- Takes a servo motor's torque down to the first gear of a robot's base joint.
- Heights are from the underside of the lower bearing, up positive.
- Two ball bearings, 40 × 68 × 15 mm, at 0 to 15 and 72 to 87. The shaft holds their inner rings endwise; a loose sleeve keeps them apart.
- A lip seal for a 40 mm shaft at 94 to 102.
- Motor shaft from above: 24 mm, ending at 70, with an 8 mm key standing 3 mm proud from 71 up. The motor's pilot ends at 111.5.
- Driven wheel: 108 teeth, module 2.5, 20°, at −55 to −30, 160 mm away.
- The shaft goes in from above, through a 60 mm hole under the bearings.
- 20 Nm steady, 48 Nm peak, up to 4,500 rpm. Oil below, grease above.
- 500 a year.

A centre distance of 160 mm with 108 teeth leaves 20 teeth for the pinion. Its tip is 55 mm across and passes the 60 mm hole, so pinion and shaft are one piece. The teeth are 28 mm long and overlap the wheel at both ends.

I turn it from 16MnCr5, hob and case-harden it, then grind flanks, journal and socket. The 43 mm neck lies just under the tooth roots, so the hob can run out.

A 47 mm collar carries the lower bearing. The journal is 40.02 mm for a tight inner ring, and a circlip groove at 87 holds the upper one. At peak the tooth force is 48 / 0.025 / cos 20° = 2,040 N. Acting 50 mm below the lower bearing's middle, it bends the solid 40 mm section to only 16 MPa.

The 24 mm socket has a 32 mm relief where the keyway tool runs out. Between the keyway's corners and the circlip groove 2.9 mm of wall remain. A taper at the top leads the seal on. DIN 3760 asks for 37 mm at its end on a 40 mm shaft; an end of 38 mm would be 1 mm too wide, and the lip could catch on the edge. So the shaft tapers from 102 down to 37 mm at 106, at about 21°; that leaves 5.5 mm to the motor's pilot.

CAD program (CadQuery, mm):

```python
"""Input shaft."""

import math
import cadquery as cq


def polar(r, degrees):
    return r * math.cos(math.radians(degrees)), r * math.sin(math.radians(degrees))


POINT = math.tan(math.radians(20))  # a 140 degree drill's cone, per mm of radius

MOTOR_SHAFT, KEY = 24, 8
KEY_HIGH = 3  # DIN 6885, above the shaft

MODULE, TEETH = 2.5, 20
BACKLASH = 0.05  # taken off each gear's teeth
A1_BEARING, A1_BEARING_SPAN = (40, 68, 15), 72  # 6008; at rated torque the lower one carries 1.4 kN
A1_BEARING_TOP = A1_BEARING_SPAN + A1_BEARING[2]


def tooth_ring(module, teeth, start, end):
    """The body of a 20 degree involute gear, with a tooth on +x."""
    pitch, pressure = module * teeth / 2, math.radians(20)
    base, tip, root = pitch * math.cos(pressure), pitch + module, pitch - 1.25 * module

    def half_tooth(r):
        roll = math.acos(min(1, base / r))
        return math.degrees((math.pi * module / 2 - BACKLASH) / (2 * pitch) + math.tan(pressure) - pressure - math.tan(roll) + roll)

    radii = [root + (tip - root) * k / 6 for k in range(7)]
    outline = cq.Workplane("XY", origin=(0, 0, start)).moveTo(*polar(root, -half_tooth(root)))
    for k in range(teeth):
        turn = k * 360 / teeth
        rising, falling = ([polar(r, turn + side * half_tooth(r)) for r in radii] for side in (-1, 1))
        outline = (
            outline.spline(rising[1:], includeCurrent=True)
            .threePointArc(polar(tip, turn), falling[-1])
            .spline(falling[-2::-1], includeCurrent=True)
            .threePointArc(polar(root, turn + 180 / teeth), polar(root, turn + 360 / teeth - half_tooth(root)))
        )
    return outline.close().extrude(end - start)


def keyway(start, end, room=0.3):
    """DIN 6885 keyway in a hub."""
    return cq.Workplane("XY", origin=(0, 0, start)).box(
        MOTOR_SHAFT / 2 + KEY_HIGH + room, KEY + room / 10, end - start, centered=(False, True, False)
    )


SHAFT_TEETH, SHAFT_TOP, SOCKET_FLOOR = (-57, -29), 106, 65
JOURNAL = 40.02  # m5
SHAFT_OUTSIDE = [(21.5, SHAFT_TEETH[1]), (21.5, -14), (23.5, -14), (23.5, 0), (JOURNAL / 2, 0), (JOURNAL / 2, SHAFT_TOP - 4), (18.5, SHAFT_TOP)]  # ends in the seal's lead-in, DIN 3760
SHAFT_SOCKET = [(13, SHAFT_TOP), (12, SHAFT_TOP - 1), (12, SOCKET_FLOOR), (11, SOCKET_FLOOR), (11, SOCKET_FLOOR - 1), (0, SOCKET_FLOOR - 1 - 11 * POINT)]
SHAFT_GROOVE = (37.5, A1_BEARING_TOP, A1_BEARING_TOP + 2)  # DIN 471: diameter, from, to
SOCKET_RELIEF = (32, SOCKET_FLOOR + 1, SOCKET_FLOOR + 4)

shaft = (
    cq.Workplane("XZ")
    .polyline([(0, SHAFT_TEETH[1]), *SHAFT_OUTSIDE, *SHAFT_SOCKET])
    .close()
    .revolve(360, (0, 0, 0), (0, 1, 0))
)
groove = (
    cq.Workplane("XY", origin=(0, 0, SHAFT_GROOVE[1]))
    .circle(25)
    .circle(SHAFT_GROOVE[0] / 2)
    .extrude(SHAFT_GROOVE[2] - SHAFT_GROOVE[1])
)
relief = (
    cq.Workplane("XY", origin=(0, 0, SOCKET_RELIEF[1]))
    .circle(SOCKET_RELIEF[0] / 2)
    .extrude(SOCKET_RELIEF[2] - SOCKET_RELIEF[1])
)

result = (
    shaft.union(tooth_ring(MODULE, TEETH, *SHAFT_TEETH))
    .cut(groove)
    .cut(relief)
    .cut(keyway(SOCKET_RELIEF[2], SHAFT_TOP))
)
```
